- Carries one swinging landing leg of a drone, together with its drive.
- Datum: the leg's pivot, x outboard, z up; the pivot pin is 4 × 30 mm, along y.
- The leg's fork is 22 mm wide and swings from 25° to 88° off vertical. From 17 mm off the pivot the leg is 25 mm wide, and must swing past the case's end.
- Drive, on a line at z = -11: a gear motor 12 mm wide, 10 high and 24 long, its front at x = -37.5; a thrust bearing 8 mm across and 3.5 long; a 7 mm screw hub from x = -32 to -25; an M4 screw on to x = 10.3. Behind the motor stand 3 mm of terminals, whose leads go up through the tray; a foam pad, squeezed to 4 mm, lies between motor and tray.
- The screw's nut has 5 mm cross pins, which travel from x = -14.3 (leg down) to 5.0 and need guiding.
- Landing presses these pins down with 700 N at x = -14.3, and the pivot pin up with about 790 N.
- A tray lies above at z = -2 and a tie plate below at z = -17. Screw places: x = -32.5 and -68.5, y = ±11 for the tray; the tie uses only the pair at x = -68.5.
- The case stands in a notch in the floor of the drone's tub. The tub's side wall rests on it at z = -2, with its outer face at x = -9.8, and leans 11° outboard as it rises.
- 2,000 a year.

Pivot, pin guide and motor seat must stay in line under a 700 N landing, so I mill them in one block of 7075-T6. Hard anodising protects the guides, where steel pins slide.

- The case is 30 mm wide with a 22.2 mm fork, which leaves two cheeks of 3.9 mm. The pivot pin loads each of them most, with 395 N, and its hole's lead-in leaves 3.4 mm of one: 395 / (4 × 3.4) = 29 MPa under the pin. Bending asks more: if the 6.5 mm of cheek above the guide carried it alone, 395 × 14.3 / (3.9 × 6.5² / 6) = 206 MPa, against about 500 MPa at which 7075-T6 yields. Below the guide, 3.5 mm of cheek remains where the landing load falls.
- The guides are 5.05 mm wide, and their ends stop the leg at both ends of its stroke.
- A pocket open at the top lets the whole drive drop in, and the tray above keeps it there through the foam pad on the motor. A 2 mm wall between motor and thrust bearing takes the screw's push, so the gearbox doesn't.
- A hollow 6.8 mm deep in each flank saves about 12 g in all and leaves at least 1.6 mm beside the motor's pocket.
- Four M2.5 holes are tapped right through, so the inboard pair serves both tray and tie.

CAD program (build123d, mm):

```python
"""Actuator case."""

import math
from build123d import *

PIN_GRIP, LEAD_IN = 0.02, 0.5  # a dowel's hole is reamed so much under its size; chamfer at the mouth of a socket
PIVOT_D = 4
LEG_SWING = 63
CASE_W, CASE_GAP, CASE_TOP, CASE_BOTTOM, CASE_END, CASE_FORK = 30, 22.2, -2, -17, -72, -22
CASE_HOLLOW, CASE_HOLLOW_X = (29, 11, 6.8), -50.5  # a pocket in each side
CASE_SCREWS = [(x, y) for x in (-32.5, -68.5) for y in (-11, 11)]
SCREW_Z = -11
SCREW_HUB_X0 = -32
SCREW_HUB_X1 = -25
THRUST_BEARING, THRUST_WALL = (3, 8, 3.5), 2  # F3-8M: bore, outside, height
GEAR_FACE = SCREW_HUB_X0 - THRUST_BEARING[2] - THRUST_WALL
NUT_PIN_D = 5
SLOT_PLAY = 0.05
SLOT_OFFSET, LOCK_ANGLE = 7.5, 13
NUT_X, NUT_UP = [(SLOT_OFFSET + SCREW_Z * math.cos(a)) / math.sin(a) for a in map(math.radians, (LOCK_ANGLE, LOCK_ANGLE + LEG_SWING))]
CUT = Mode.SUBTRACT


def corners(x, y):
    return [(i * x, j * y) for i in (-1, 1) for j in (-1, 1)]


def rod(a, b, d):
    """A cylinder from a to b."""
    return Solid.make_cylinder(d / 2, (Vector(b) - Vector(a)).length, Plane(a, z_dir=Vector(b) - Vector(a)))


def countersink(mouth, inward, d):
    """The lead-in of a hole."""
    return Solid.make_cone(d / 2 + LEAD_IN, d / 2 - LEAD_IN, 2 * LEAD_IN, Plane(mouth, z_dir=inward))


CASE_CORNER = (-9, CASE_TOP)


def case_outline():
    """The actuator case from the front: a long body under the tub, and a cheek beside it that carries the pivot."""
    with BuildSketch() as side:
        Polygon((CASE_END, CASE_BOTTOM), (-3, CASE_BOTTOM), (8, -14.7), (10.8, -12), (10.8, -8), (1.5, 11.5), (-6.5, 9), CASE_CORNER, (CASE_END, CASE_TOP), align=None)
        fillet(side.vertices().filter_by(lambda v: v.Y > CASE_TOP + 1 or v.X > 0), 2)
        fillet(side.vertices().sort_by_distance(CASE_CORNER)[0], 1.25)
    return side.sketch.face()


def case_pocket():
    """The open room for gear motor, thrust bearing and screw hub, with the two walls that take the screw's thrust."""
    with BuildSketch() as room:
        with Locations((GEAR_FACE, 0)):
            Rectangle(24.1, 12.1, align=(Align.MAX, Align.CENTER))
            RectangleRounded(30, 9, 1.7, align=(Align.MAX, Align.CENTER))
        with Locations((GEAR_FACE - 12.05, 0)), Locations(*corners(10.9, 4.9)):  # reliefs for the gear motor's corners
            Circle(1.7)
        with Locations((GEAR_FACE + THRUST_WALL, 0)):
            RectangleRounded(SCREW_HUB_X1 - GEAR_FACE - THRUST_WALL + 0.1, 12.1, 1.7, align=(Align.MIN, Align.CENTER))
        with Locations((GEAR_FACE - 3, 0)):
            RectangleRounded(CASE_FORK - GEAR_FACE + 6, 4.2, 1.7, align=(Align.MIN, Align.CENTER))
    return room.sketch.face()


def nut_guide():
    with BuildSketch() as slot:
        with Locations(((NUT_X + NUT_UP) / 2, SCREW_Z)):
            SlotCenterToCenter(NUT_UP - NUT_X, NUT_PIN_D + SLOT_PLAY)
    return slot.sketch.face()


def case_hollow():
    with BuildSketch() as hollow:
        with Locations((CASE_HOLLOW_X, (CASE_TOP + CASE_BOTTOM) / 2)):
            RectangleRounded(*CASE_HOLLOW[:2], 3.3)
    return hollow.sketch.face()


with BuildPart() as case:
    extrude(Plane.XZ * case_outline(), CASE_W / 2, both=True)
    with BuildSketch(Plane.XY.offset(CASE_BOTTOM - 1)):
        with Locations((CASE_FORK, 0)):
            RectangleRounded(40, CASE_GAP, 2, align=(Align.MIN, Align.CENTER))
    extrude(amount=30, mode=CUT)
    with BuildSketch(Plane.XY.offset(CASE_BOTTOM)):  # the fork's lead-in
        with Locations((CASE_FORK - LEAD_IN, 0)):
            RectangleRounded(40, CASE_GAP + 2 * LEAD_IN, 2 + LEAD_IN, align=(Align.MIN, Align.CENTER))
    extrude(amount=2 * LEAD_IN, taper=45, mode=CUT)
    for i in (-1, 1):
        extrude(Plane.XZ.offset(i * CASE_W / 2) * case_hollow(), CASE_HOLLOW[2], both=True, mode=CUT)
    add(Solid.extrude(case_pocket().moved(Pos(0, 0, SCREW_Z - 5)), (0, 0, CASE_TOP - SCREW_Z + 6)), mode=CUT)
    extrude(Plane.XZ * nut_guide(), CASE_W, both=True, mode=CUT)
    add(rod((0, -CASE_W, 0), (0, CASE_W, 0), PIVOT_D - PIN_GRIP), mode=CUT)
    add(countersink((0, CASE_W / 2, 0), (0, -1, 0), PIVOT_D), mode=CUT)
    add([rod((x, y, CASE_BOTTOM - 1), (x, y, CASE_TOP + 1), 2.5) for x, y in CASE_SCREWS], mode=CUT)

result = case.part
```
